The turret slews on a welding robot's base and carries its arm. Datums are the slewing axis and the underside, where the slewing reducer seats: 199 mm diameter, 20 deep, twelve M10 on 232. Its 172 mm gear turns 38 to 52 mm up. An upright motor drives it from 110 off axis, with its flange 86 up. A 60 mm sleeve with an 80 mm seal rises centrally, and a 34 mm stop pin sits at radius 155, 50° left of forward; at zero the base's lug lies opposite it.

The shoulder axis lies 195 forward and 222 up. Its reducer (182 diameter, 22 deep, twelve M10 on 224) seats 60 to the right; its motor's flange lies 92 further left. Both motors have 110 pilots and four M8 on 145. Shoulder torque peaks at 2,695 N m, also against two polyurethane stops at radius 152, met 97° behind and 132° ahead of upright. A junction box with four M5 feet stands at the rear, and a conduit saddle on two M5, 63 apart, at the right. Build 300 yearly.

Stiffness decides the metal: any tilt here is multiplied by the arm's length, while mass so near the slewing axis costs little. Ductile iron is over twice as stiff as aluminium, and sand casting gives the disc and the shoulder housing in one piece.

The disc is 368 mm across and 74 high, with a 12 mm top and an 11 mm skirt. A core under it forms the gear chamber and the pockets between ribs.

The shoulder housing, 250 mm across, stands on a solid pedestal of about 143 x 79 mm. The peak torque gives 2,695,000 / (79 x 143² / 6) = 10 MPa there. A 14 mm gusset ties the housing back to the disc. The two stops bear on cast blocks joined to the housing.

Reducer and motor seats are bored after casting, and the motor's wall is 26 mm thick to hold pilot and shaft seal. The stop pin's bore runs right through the disc, so the pin can be dropped in from above with the turret in place.

CAD program (build123d, mm):

```python
"""Turret. The underside lies at z = 200, on the slewing axis; x points forward and y to the left. J1 is the slewing joint, J2 the shoulder."""

import math
from collections import namedtuple
from build123d import *

X, Y, Z = Vector(1, 0, 0), Vector(0, 1, 0), Vector(0, 0, 1)
UP, DOWN = (Align.CENTER, Align.CENTER, Align.MIN), (Align.CENTER, Align.CENTER, Align.MAX)
PITCH = {3: 0.5, 4: 0.7, 5: 0.8, 6: 1, 8: 1.25, 10: 1.5, 12: 1.75, 16: 2}  # ISO coarse threads
DRAFT = 1.5  # of sand-cast walls
BLEND = 6
BIG_PLAY = 0.08  # added to the diameter of both reducers' bores, which are milled
LEAD = 0.5  # lead-in of bores and shaft ends
ZERO_WIDE, ZERO_DEEP, ZERO_LONG = 5, 5, 8  # each joint has a pair of notches; at its zero a 5 mm gauge blade enters both
Holes = namedtuple("Holes", "at out d depth thread sink")
Bore = namedtuple("Bore", "at out steps")
Notch = namedtuple("Notch", "mouth end out deep")
Striker = namedtuple("Striker", "x angle r tip")
Cycloid = namedtuple("Cycloid", "flange body thick depth height pcd screw nose nose_pcd nose_screws nose_screw ratio")
Servo = namedtuple("Servo", "frame length thick pilot pcd screw shaft shaft_end key")


def polar(r, angle):
    return Vector(r * math.cos(math.radians(angle)), r * math.sin(math.radians(angle)))


def upright(r, angle):
    """The same in the plane of the arm, from +x toward +z."""
    return Plane.XZ.from_local_coords(polar(r, angle))


def facing(at, out):
    """The plane of a face: through at, looking along out."""
    x = X if abs(out.X) < 0.9 else Y
    return Plane(Vector(at), x_dir=x - out * x.dot(out), z_dir=out)


def ring(at, out, pcd, count, start=0):
    """The points of a bolt circle on that face."""
    return [facing(at, out).from_local_coords(polar(pcd / 2, start + 360 * k / count)) for k in range(count)]


def tapped(at, out, m, thread, through=False):
    return Holes([Vector(p) for p in at], out, m, thread if through else thread + 3 * PITCH[m], thread, None)


def drilled(at, out, d, depth, sink=None):
    """sink: diameter and depth of a counterbore."""
    return Holes([Vector(p) for p in at], out, d, depth, 0, sink)


def zero_notch(at, out, toward, r, deep=ZERO_LONG, long=ZERO_DEEP):
    """An open notch in a rim of radius r, from the face through at down; its mouth and its end lie on its floor."""
    floor = Vector(at) - out * deep
    return Notch(floor + toward * (r + ZERO_WIDE), floor + toward * (r - long + ZERO_WIDE / 2), out, deep)


def anvils(at, striker, *angles):
    """The faces for a joint's two buffers, which the striker meets just beyond those angles."""
    faces = []
    for angle, side in zip(sorted(angles), (-1, 1)):
        along, back = (upright(1, striker.angle + angle + side * turn) for turn in (OVERRUN, OVERRUN + 90))
        faces.append(Plane(Vector(at) + along * striker.r + back * (STRIKER_WIDE / 2 + BUFFER[2]) + Y * (striker.tip - BUFFER[1] / 2), x_dir=along, z_dir=-back))
    return faces


def buffer_threads(faces):
    return [tapped([face.from_local_coords((s * BUFFER_SCREWS / 2, 0)) for s in (-1, 1)], face.z_dir, 6, 14) for face in faces]


def hull(circles, grow=0):
    """The outline that a band takes round circles (x, y, r), given counter-clockwise."""
    rounds = [(Vector(x, y), r + grow) for x, y, r in circles]
    pairs = list(zip(rounds, rounds[1:] + rounds[:1]))
    normals = [math.degrees(math.atan2((b - a).Y, (b - a).X) - math.acos((ra - rb) / (b - a).length)) for (a, ra), (b, rb) in pairs]
    edges = []
    for k, ((a, ra), (b, rb)) in enumerate(pairs):
        start, turn = normals[k - 1], (normals[k] - normals[k - 1]) % 360
        edges.append(Edge.make_three_point_arc(*(a + polar(ra, start + turn * t) for t in (0, 0.5, 1))))
        edges.append(Edge.make_line(a + polar(ra, normals[k]), b + polar(rb, normals[k])))
    return Face(Wire(edges))


def corners(x0, x1, y0, y1, r):
    """The circles of a rectangle with round corners."""
    return [(x1 - r, y0 + r, r), (x1 - r, y1 - r, r), (x0 + r, y1 - r, r), (x0 + r, y0 + r, r)]


def lean(height, angle=DRAFT):
    """What draft takes off a wall over that height."""
    return height * math.tan(math.radians(angle))


SHOULDER_X = 195
SHOULDER_Z = 422
RANGE = {"J1": (-170, 170), "J2": (-95, 130), "J3": (-90, 85), "J4": (-120, 120), "J5": (-100, 120), "J6": (-250, 250)}
J1_UNIT = Cycloid(250, 199, 25, 20, 56, 232, 10, 160, 130, 9, 12, 36.75)
J2_UNIT = Cycloid(244, 182, 25, 22, 45, 224, 10, 150, 112, 12, 12, 111)
CASE_SCREWS = 12
J1_MOTOR, J2_MOTOR, J3_MOTOR = (Servo(130, length, 12, 110, 145, 8, 22, 48, 6) for length in (215, 255, 195))
LARGE_PILOT = 5  # height of a large motor's pilot
MOTOR_SEAT = 92  # from a cycloidal reducer's seat to its motor's flange
BUFFER = (50, 32, 25)
BUFFER_SCREWS = 28
STRIKER_WIDE, ANVIL_T, ANVIL_STOCK, OVERRUN = 40, 30, 1.5, 2  # J2 and J3 stop both ways, so many degrees past their limits: a cast striker on the arm meets a buffer on a cast anvil
J2_STRIKER = Striker(0, 0, 152, -66)
ORING_GROOVE = (3.3, 2)
STOP_R, STOP_ANGLE = 155, 50  # the J1 stop pin on the turret; it meets the lug in the base at 171 either way
TURRET_Z = 200
PAD = 3  # a machined face stands so far out of its casting
DISC_R, DISC_TOP, DISC_EDGE, DISC_CEILING, SKIRT_R, DISC_HUB_R = 184, 274, 10, 262, 173, 130
GEAR_MODULE = 2
PINION_TEETH = 26
GEAR_TEETH = 84
J1_MOTOR_ANGLE, J1_MOTOR_Z = 110, 286
J1_MOTOR_AT = polar(GEAR_MODULE * (PINION_TEETH + GEAR_TEETH) / 2, J1_MOTOR_ANGLE) + Z * J1_MOTOR_Z
CHAMBER_D, SEAL_BOSS_R, SEAL_BOSS_TOP = 184, 50, 283
J2_SEAT, RING_R, RING_BACK_R, RING_STEP, RING_ROOM, MOTOR_WALL = -60, 124, 102, -18, 174, 26
J2_MOTOR_Y = J2_SEAT + MOTOR_SEAT
PEDESTAL, GUSSET_T = (85, 228), 14
GUSSET = [(-70, 262, 8), (150, 262, 8), (150, 470, 30), (-68, 356, 12)]
JUNCTION_AT = Vector(-150, 20, DISC_TOP + PAD)
JUNCTION_FEET, JUNCTION_FOOT_R = [(47, -70), (47, 30), (25, 87), (0, -87)], 7
J2_AT = Vector(SHOULDER_X, 0, SHOULDER_Z)
MOTOR_STEPS = [(J2_MOTOR.pilot, 6), (62, 16), (46, MOTOR_WALL)]  # pilot, lip seal, input hub
TURRET_J1_BORE = Bore((0, 0, TURRET_Z), -Z, [(J1_UNIT.body + BIG_PLAY, J1_UNIT.depth + 1)])
TURRET_SEAL_BORE = Bore((0, 0, DISC_CEILING), -Z, [(80, 10), (64, SEAL_BOSS_TOP - DISC_CEILING)])
TURRET_PINION_BORE = Bore(J1_MOTOR_AT, Z, [(J1_MOTOR.pilot, LARGE_PILOT + ORING_GROOVE[1]), (62, 60)])
TURRET_J2_BORE = Bore(J2_AT + Y * J2_SEAT, -Y, [(J2_UNIT.body + BIG_PLAY, J2_UNIT.depth + 1)])
TURRET_MOTOR_BORE = Bore(J2_AT + Y * J2_MOTOR_Y, Y, MOTOR_STEPS)
J1_CASE = tapped(ring((0, 0, TURRET_Z), -Z, J1_UNIT.pcd, CASE_SCREWS, 15), -Z, J1_UNIT.screw, 18)
J2_CASE = tapped(ring(TURRET_J2_BORE.at, -Y, J2_UNIT.pcd, CASE_SCREWS, 15), -Y, J2_UNIT.screw, 18)
J1_MOTOR_THREADS = tapped(ring(J1_MOTOR_AT, Z, J1_MOTOR.pcd, 4, J1_MOTOR_ANGLE + 45), Z, J1_MOTOR.screw, 15)
J2_MOTOR_THREADS = tapped(ring(TURRET_MOTOR_BORE.at, Y, J2_MOTOR.pcd, 4, 45), Y, J2_MOTOR.screw, 15)
JUNCTION_THREADS = tapped([JUNCTION_AT + Vector(p) for p in JUNCTION_FEET], Z, 5, 9.5)
STOP_BODY = 34
STOP_HEAD = (40, 5)
STOP_TOP = DISC_TOP + PAD
STOP_SCREW_Z = 240
STOP_BORE = Bore(polar(STOP_R, STOP_ANGLE) + Z * TURRET_Z, -Z, [(STOP_BODY, STOP_TOP - TURRET_Z)])
STOP_THREAD = tapped([polar(DISC_R, STOP_ANGLE) + Z * STOP_SCREW_Z], polar(1, STOP_ANGLE), 8, 14, True)
J2_ANVILS = anvils(J2_AT, J2_STRIKER, *(90 - end for end in RANGE["J2"]))
J2_BUFFER_THREADS = buffer_threads(J2_ANVILS)
TURRET_ZEROS = [zero_notch((0, 0, TURRET_Z), -Z, -Y, DISC_R), zero_notch(TURRET_J2_BORE.at, -Y, Z, RING_R)]
DUCT_SCREWS = 63
SADDLE_AT, SADDLE_ANGLE = Vector(8, -140, DISC_TOP), -60  # holds the conduit down where the arm sweeps over it
SADDLE_THREADS = tapped([SADDLE_AT + polar(s * DUCT_SCREWS / 2, SADDLE_ANGLE + 90) for s in (-1, 1)], Z, 5, 8)
PLUG, PLUG_PITCH, PLUG_LONG = 10, 1, 8  # DIN 906 grease plugs: each reducer is filled on its motor's side and drained on its carrier's
J1_PLUGS = drilled([polar(72, a) + Z * DISC_TOP for a in (180, 275)], Z, PLUG, DISC_TOP - DISC_CEILING)
J2_PLUG = drilled([TURRET_MOTOR_BORE.at - Z * 76], Y, PLUG, MOTOR_WALL)


def drill(*patterns):
    """Cuts holes; a thread stands at its major diameter, with its tap drill beyond it."""
    for h in patterns:
        with Locations(*(facing(p, h.out) for p in h.at)):
            Cylinder(h.d / 2, h.thread or h.depth, align=DOWN, mode=Mode.SUBTRACT)
            if h.thread and h.depth > h.thread:
                Cylinder(round(h.d - PITCH[h.d] + 0.01, 1) / 2, h.depth, align=DOWN, mode=Mode.SUBTRACT)
            if h.sink:
                with Locations((0, 0, -h.sink[1])):
                    Cylinder(h.sink[0] / 2, h.sink[1] + 2, align=UP, mode=Mode.SUBTRACT)


def spun(profile, plane=Plane.XY, mode=Mode.ADD):
    """Revolves a profile of (radius, height) about the plane's normal; a point with a third value is reached on an arc about that centre."""
    points = list(dict.fromkeys(profile))
    place = lambda p: plane.from_local_coords((p[0], 0, p[1]))
    edges = []
    for a, b in zip(points, points[1:] + points[:1]):
        start, end, centre = place(a), place(b), b[2:] and place(b[2])
        edges.append(Edge.make_three_point_arc(start, centre + (start + end - centre * 2).normalized() * (end - centre).length, end) if b[2:] else Edge.make_line(start, end))
    revolve(Face(Wire(edges)), Axis(plane.origin, plane.z_dir), mode=mode)


def bore(*bores):
    """Cuts stepped bores, each with a lead-in at its mouth."""
    for b in bores:
        mouth = b.steps[0][0] / 2
        profile, top = [(0, 1), (mouth + LEAD + 1, 1)], -LEAD
        for d, depth in b.steps:
            profile += [(d / 2, top), (d / 2, -depth)]
            top = -depth
        spun(profile + [(0, top)], facing(b.at, b.out), Mode.SUBTRACT)


def notch(*notches):
    for n in notches:
        floor = facing(n.end, n.out)
        mouth = floor.to_local_coords(n.mouth)
        extrude(floor * hull([(0, 0, ZERO_WIDE / 2), (mouth.X, mouth.Y, ZERO_WIDE / 2)]), n.deep + 1, n.out, mode=Mode.SUBTRACT)


def boss(at, out, r, high, mode=Mode.ADD, draft=DRAFT, stock=0):
    """A drafted round boss whose top, of radius r, lies at that point; subtracted, a drafted pocket with its floor there."""
    spun([(0, stock), (r - lean(stock, draft), stock), (r + lean(high, draft), -high), (0, -high)], facing(at, out), mode)


def slab(outline, plane, low, high, edge=0):
    """An outline on the parting plane, drafted to both sides, with rounded edges."""
    with BuildPart() as part:
        for amount in (low, high):
            face = plane * outline
            extrude(face if amount > 0 else -face, abs(amount), taper=DRAFT)
        if edge:
            faces = part.faces().filter_by(plane).sort_by(Axis(plane.origin, plane.z_dir))
            fillet(faces[0].edges() + faces[-1].edges(), edge)
    return part.part


def anvil(face, at, parting, low, high, ear):
    """The block for a buffer, on an ear of the housing round at; the ear reaches from low to high about the parting, and has those radii at tip and root."""
    tip = face.origin.Y - BUFFER[1] / 2
    block = Pos(face.origin.X, face.origin.Z) * Rot(0, 0, math.degrees(math.atan2(face.z_dir.Z, face.z_dir.X))) * hull(corners(-ANVIL_T, ANVIL_STOCK, -BUFFER[0] / 2 - 1, BUFFER[0] / 2 + 1, 3))
    extrude(-(Plane.XZ.offset(-tip) * block), parting - tip, taper=-DRAFT)
    middle = face.origin - face.z_dir * (ANVIL_T - ANVIL_STOCK) / 2
    root = (middle + Vector(at)) / 2
    add(slab(hull([(middle.X, middle.Z, ear[0]), (root.X, root.Z, ear[1])]), Plane.XZ.offset(-parting), parting - high, parting - low, 3))


def buffer_seats(faces):
    with Locations(*faces):
        Box(BUFFER[0] + 10, BUFFER[1] + 2, 5, align=UP, mode=Mode.SUBTRACT)


def turret_room(stock=0):
    """The cored underside of the disc: the gear chamber, and the pockets between the ribs."""
    low = TURRET_Z - stock
    with BuildPart() as room:
        spun([(DISC_HUB_R, low), (SKIRT_R, low), (SKIRT_R - 2, DISC_CEILING - 4), (SKIRT_R - 6, DISC_CEILING), (DISC_HUB_R + 6, DISC_CEILING), (DISC_HUB_R + 2, DISC_CEILING - 4)])
        for angle, wide in ((0, 40), (STOP_ANGLE, 54), (J1_MOTOR_ANGLE, 72), (195, 10), (280, 10)):
            extrude(Pos(0, 0, low) * Rot(0, 0, angle) * hull(corners(100, 200, -wide / 2, wide / 2, 2), -lean(stock)), 80, taper=-DRAFT, mode=Mode.SUBTRACT)
        boss((0, 0, DISC_CEILING), Z, CHAMBER_D / 2, DISC_CEILING - low)
    return room.part


def turret_disc(stock=0):
    """The disc with its pads, as cast."""
    low = TURRET_Z - stock
    with BuildPart() as part:
        boss((0, 0, DISC_TOP), Z, DISC_R - lean(DISC_TOP - TURRET_Z), DISC_TOP - low)
        fillet(part.edges().filter_by(GeomType.CIRCLE).sort_by(Axis.Z)[-1], DISC_EDGE)
        boss((0, 0, SEAL_BOSS_TOP), Z, SEAL_BOSS_R, 15, draft=15)
        boss(polar(STOP_R, STOP_ANGLE) + Z * STOP_TOP, Z, STOP_HEAD[0] / 2 + 2, 12, draft=5)
        half = J1_MOTOR.frame / 2
        pad = Pos(J1_MOTOR_AT.X, J1_MOTOR_AT.Y, DISC_CEILING) * Rot(0, 0, J1_MOTOR_ANGLE) * hull(corners(-half - 1, half - 1, -half - 1, half + 1, 20))
        extrude(pad, J1_MOTOR_Z + stock - DISC_CEILING, taper=DRAFT)
        for p in JUNCTION_THREADS.at:
            boss(p, Z, JUNCTION_FOOT_R, PAD + 4, draft=10, stock=stock)
    return part.part


def turret_tower(stock=0):
    """The J2 housing on its pedestal, with the gusset behind it, as cast."""
    right, left, side = J2_SEAT + PAD, J2_MOTOR_Y - PAD, Plane.XZ.offset(-RING_STEP)
    with BuildPart() as part:
        spun([(0, -J2_SEAT + stock), (RING_R - 2, -J2_SEAT + stock), (RING_R - 2, -J2_SEAT), (RING_R, -right), (RING_R + 1, -RING_STEP - 8), (RING_BACK_R + 4, -RING_STEP - 26), (RING_BACK_R, 5 - left),
              (RING_BACK_R - 5, -left), (88, -left), (86, -J2_MOTOR_Y), (86, -J2_MOTOR_Y - stock), (0, -J2_MOTOR_Y - stock)], facing(J2_AT, -Y))
        with BuildPart() as pedestal:
            add(slab(hull(corners(*PEDESTAL, TURRET_Z + 4, SHOULDER_Z - 30, 14)), side, RING_STEP - left + 6, RING_STEP - right - 1, 5))
            boss((0, 0, DISC_CEILING + 4), Z, SKIRT_R + 4, 80, Mode.SUBTRACT)
        add(slab(hull(GUSSET), Plane.XZ.offset(-right - 2 - GUSSET_T / 2), -GUSSET_T / 2, GUSSET_T / 2, 4))
        with Locations((0, 0, DISC_CEILING + 2)):
            Cylinder(SKIRT_R, 40, align=DOWN, mode=Mode.SUBTRACT)
        for face in J2_ANVILS:
            anvil(face, J2_AT, RING_STEP - 12, right - 0.5, RING_STEP - 6, (36, 46))
        boss(J2_AT + Y * (J2_MOTOR_Y - MOTOR_WALL), Y, RING_ROOM / 2 - 2, MOTOR_SEAT, Mode.SUBTRACT)
    return part.part


def turret_body(stock=0):
    with BuildPart() as body:
        add(turret_disc(stock))
        add(turret_tower(stock))
        fillet(body.edges(Select.NEW).filter_by(Plane.XY).sort_by(Axis.Y)[-1], BLEND)
    return body.part


def plug_threads(holes):
    return holes._replace(thread=PLUG_LONG + 2)


def plug_holes(*patterns):
    """Tapping holes for grease plugs, with the fine thread at their mouths."""
    for h in patterns:
        drill(h._replace(d=PLUG - PLUG_PITCH), h._replace(at=[p + h.out for p in h.at], depth=plug_threads(h).thread + 1))


with BuildPart() as turret:
    add(turret_body())
    add(turret_room(), mode=Mode.SUBTRACT)
    bore(TURRET_J1_BORE, TURRET_SEAL_BORE, TURRET_PINION_BORE, TURRET_J2_BORE, TURRET_MOTOR_BORE, STOP_BORE)
    buffer_seats(J2_ANVILS)
    drill(J1_CASE, J2_CASE, J1_MOTOR_THREADS, J2_MOTOR_THREADS, JUNCTION_THREADS, SADDLE_THREADS, STOP_THREAD, *J2_BUFFER_THREADS)
    plug_holes(J1_PLUGS, J2_PLUG)
    notch(*TURRET_ZEROS)

result = turret.part
```
